- Guides a long, slender compression spring that returns a conduit carriage on a robot's forearm.
- The spring has a 35.1 mm bore and works between 1,045 and 395 mm long, with 70 to 207 N. Unguided, it would buckle.
- Two fixed brackets, with inner faces 1,075 apart, hold the ends; each is 15 thick and has an 11 mm hole for an M10 screw.
- The carriage's lug slides along over the rod, with a 34 mm hole.
- The spring rubs on it at every wrist move, without lubrication.
- The arm carries it, so mass counts.
- 60 a year.

The spring's bore and the lug's hole leave little choice of diameter: at 32 mm the rod gives the coils 1.5 mm all round and the lug 1 mm. A thinner rod would let the spring snake.

I saw it from solid aluminium bar, 1,075 long. It weighs 2.3 kg, where steel would weigh nearly 7, and even as a simply supported beam it sags only 0.1 mm. Each end gets an M10 thread, 24 deep. The screws draw the brackets against the sawn faces, so the rod also ties the brackets together at the right distance.

I leave the aluminium bare, and a rubbing steel coil may gall it, so its wear must be tested. The ends have no lead-in, and a fitter must guide the rod between the brackets by hand.

The part in FreeCAD (millimetres):

```python
"""Spring rod."""

import FreeCAD as App
import Part
from FreeCAD import Vector

PITCH = {5: 0.8, 6: 1, 8: 1.25, 10: 1.5, 12: 1.75, 16: 2, 20: 2.5}  # ISO 261 coarse threads


def tapped(m, depth):
    """The tool for a tapped hole that enters at the origin and runs along +z."""
    core = (m - PITCH[m]) / 2
    end = depth + 3 * PITCH[m]
    thread = Part.makeCylinder(m / 2, depth + 1, Vector(0, 0, -1))
    bore = Part.makeCylinder(core, end)
    tip = Part.makeCone(core, 0, 0.6 * core, Vector(0, 0, end))
    return thread.multiFuse([bore, tip])


SLIDE_T = 15
SADDLES = (-490, 600)
SPRING_ROD_D = 32
SPRING_ROD_LENGTH = SADDLES[1] - SADDLES[0] - SLIDE_T

rod = Part.makeCylinder(SPRING_ROD_D / 2, SPRING_ROD_LENGTH)
tap = tapped(10, 24)
rod = rod.cut(tap)
rod = rod.cut(tap.rotated(Vector(0, 0, SPRING_ROD_LENGTH / 2), Vector(1, 0, 0), 180))

result = rod.removeSplitter()
Part.show(result)
```
